Above the door of a nest box there is an open slot that has to be closed against rain and draughts, yet the cavity must still breathe there. Heights are from the bottom of the box, depths from its front. The door's top is at 126.5 mm; it fills depths 0 to 12 and swings outward. The roof board's underside is at 132.5 mm at the front and rises 12 degrees to the rear; its grain runs from side to side. The roof's sheet metal cover has a front skirt, which hangs about 17 mm in front of the door and reaches down to 127.9 mm. The slot is 72 mm long, from the left wall's inner face to the right wall's outer face, and the right wall's front edge stands at depth 13. Nothing loads the part. 20,000 a year, outdoors.

With no load to carry, a glued strip of pine is enough. It is ripped with its top at 12 degrees, so that it beds on the sloping roof board, and then crosscut to 72 mm. The grain runs along it, the same way as the board's, so the glue line isn't strained when both get damp.

The underside is level at 128.5 mm. That leaves a 2 mm vent over the door, about 120 mm² across a 60 mm cavity, and keeps the door free to swing. The strip is 4 mm thick at the front and 6.6 mm at the rear, enough to saw and handle without breaking. It is 12 mm deep, flush with the door on both faces and 1 mm short of the right wall's edge.

CAD program (CadQuery, mm):

```python
"""Head rail. A bevelled strip that closes the front between the door and the roof."""

from math import radians, tan
import cadquery as cq

BOARD = 12
WIDTH = 84
DEPTH = 98
FRONT_HEIGHT = 132.5
SLOPE = 12  # the roof's fall to the front
DOOR_HEIGHT = 126.5  # low enough to swing under the front skirt, which hides its top from above
VENT = 2  # between the door and the head rail
RAIL_LENGTH, RAIL_Z = WIDTH - BOARD, DOOR_HEIGHT + VENT  # behind the front skirt


def wall_height(y):
    return FRONT_HEIGHT + y * tan(radians(SLOPE))


def wall_profile(front, rear=DEPTH, foot=0):
    return [(front, foot), (rear, foot), (rear, wall_height(rear)), (front, wall_height(front))]


result = (
    cq.Workplane("YZ")
    .polyline(wall_profile(0, BOARD, RAIL_Z))
    .close()
    .extrude(RAIL_LENGTH / 2, both=True)
)
```
